- Holds a 320 g touch screen against the inside of a sloping plastic wall, from behind.
- Datum: the wall's inner face and the screen's centre; "along" is the screen's long direction.
- Screen: its flat back, 161 × 89 mm, lies 10 mm behind the wall.
- Fixing points: two plastic blocks, 60 mm across and 10 mm along, centred 89 mm each side. Their faces also lie 10 mm behind the wall. Each has two M3 threads, 20 mm either side of the long centreline.
- Leads leave the screen's back on its long centreline, 40, 56 and 62 mm to one side of the middle.
- Load: a finger pressing with 50 N.
- Indoors. 150 a year.

Screen and blocks end in the same plane, so the clamp can be a flat plate with no bends. I laser cut it from 2 mm aluminium 5052 and tumble it to take off the burrs near the leads.

It measures 188 × 60 mm, which brings its ends flush with the blocks' outer edges. Four 3.4 mm holes match the M3 threads.

A window of 147 × 30 mm lets the leads out on the centreline; the farthest, at 62 mm, still has 11 mm to the window's end. It leaves two bars 15 mm wide along the screen's back, so the plate also supports the middle.

A 50 N press reaches each end as 25 N at the screen's edge, 8.5 mm from the screws. That bends the two 15 mm bars with 0.21 N m: over 30 × 2² / 6 = 20 mm³, about 11 MPa. That holds for a stiff screen. A screen with no stiffness of its own, pressed in the middle over one bar, would load the 178 mm between the screws: 50 × 178 / 4 = 2.2 N m over 10 mm³, or about 222 MPa, where 5052-H32 yields at some 190 MPa. But the bar would have to sag 50 × 178³ / (48 × 70 000 × 10) = 8 mm for that, and the screen's glass would crack before it followed so far; the screen itself carries most of the press to its ends. Thinner sheet would carry it too, but 2 mm stays flat and is easy to handle.

The part in build123d (millimetres):

```python
"""Screen bracket. Its origin is the centre of the screen's back, 10 mm behind the wall's inner face; y runs along the screen, and z points away from the wall."""

from build123d import *

THIN_T = 2
SCREEN_W = 157
SCREEN_BLOCK = (60, 10)
SCREEN_CLAMP = (20, 89)
CLEAR = {3: 3.4, 4: 4.5, 5: 5.5, 6: 6.6, 8: 9, 12: 13}
LOW = (Align.CENTER, Align.CENTER, Align.MIN)
CUT = Mode.SUBTRACT


def above(spots, z):
    return [Pos(x, y, z) for x, y in spots]


SCREEN_SPOTS = [(i * SCREEN_CLAMP[0], j * SCREEN_CLAMP[1]) for i in (-1, 1) for j in (-1, 1)]


def rod(d, z0, z1, spots=((0, 0),), mode=Mode.ADD):
    with Locations(*above(spots, z0)):
        Cylinder(d / 2, z1 - z0, align=LOW, mode=mode)


def bore(d, z0, z1, spots=((0, 0),)):
    rod(d, z0, z1, spots, CUT)


with BuildPart() as part:
    with BuildSketch():
        RectangleRounded(SCREEN_BLOCK[0], 2 * SCREEN_CLAMP[1] + SCREEN_BLOCK[1], 3)
        RectangleRounded(SCREEN_BLOCK[0] - 30, SCREEN_W - 10, 5, mode=CUT)
    extrude(amount=THIN_T)
    bore(CLEAR[3], 0, THIN_T, SCREEN_SPOTS)

result = part.part
```
